Four times a year we need the stick between a helicopter trainer's control unit and its hand grip. From the stick's foot, the unit's pivot is 50 mm below and tilts 12° each way in both directions with up to 200 N m; its socket is 60 mm deep with a 25.1 mm bore and a 6 mm cross pin 45 mm up. The grip has the same bore, 50 mm deep, with a 6 mm pin 25 mm below the stick's top, which belongs 630 mm up and 10 mm forward. The grip's switch lead, 5 mm thick, runs down inside the stick, past both pins, to the unit. The seat cushion's front edge is 160 mm behind the foot and 340 mm up, and the pilot's clothing needs at least 100 mm in front of it.

A straight stick tilted fully back would come within about 69 mm of the cushion. So I crank it 70 mm forward between 300 and 410 mm up, which leaves about 133 mm, and then bring it back to the grip's place.

The sockets ask for 25 mm outside diameter. At 200 N m the grip, 680 mm above the pivot, feels 294 N. Where the stick leaves its socket the moment is 294 × 0.57 = 168 N m. A 3 mm wall has a section modulus of 1,022 mm³, so the stress is 164 MPa, under half the yield of S355.

One tube bent in a single plane does it. All four bends share a 75 mm radius, three times the diameter, so one bending tool serves. The two 6 mm pin holes are drilled across the plane of the bends, and the stick is painted black, but for its lowest 60 mm and its top 50 mm. These stay bare, as the sockets leave only 0.05 mm all round and a coat of paint would fill that. The 19 mm bore leaves 6.5 mm on each side of a pin, enough for the 5 mm lead. The open bore also leaves the tube light in the hand.

The part in CadQuery (millimetres):

```python
"""Cyclic stick."""

import math
import cadquery as cq

SPRING_PIN = (6, 30)


def bent(section, path, radius):
    """A round tube bent through (x, z) points, with one radius."""
    points = [cq.Vector(x, z) for x, z in path]
    middle = cq.Workplane("XZ").moveTo(*path[0])
    for before, corner, after in zip(points, points[1:], points[2:]):
        back = (before - corner).normalized()
        ahead = (after - corner).normalized()
        setback = radius / math.tan(back.getAngle(ahead) / 2)
        start = corner + back * setback
        end = corner + ahead * setback
        middle = middle.lineTo(start.x, start.y).tangentArcPoint((end.x, end.y), relative=False)
    middle = middle.lineTo(*path[-1])

    d, wall = section
    return cq.Workplane("XY").circle(d / 2).circle(d / 2 - wall).sweep(middle)


SOCKET_PIN, GRIP_PIN = 45, 25  # from the stick's foot and from its top
SECTION = (25, 3)
PATH = ((0, 0), (0, 170), (70, 300), (70, 410), (10, 525), (10, 630))
STICK_PINS = [(0, SOCKET_PIN), (PATH[-1][0], PATH[-1][1] - GRIP_PIN)]

holes = (
    cq.Workplane("XZ")
    .pushPoints(STICK_PINS)
    .circle(SPRING_PIN[0] / 2)
    .extrude(SECTION[0], both=True)
)

result = bent(SECTION, PATH, 75).cut(holes)
```
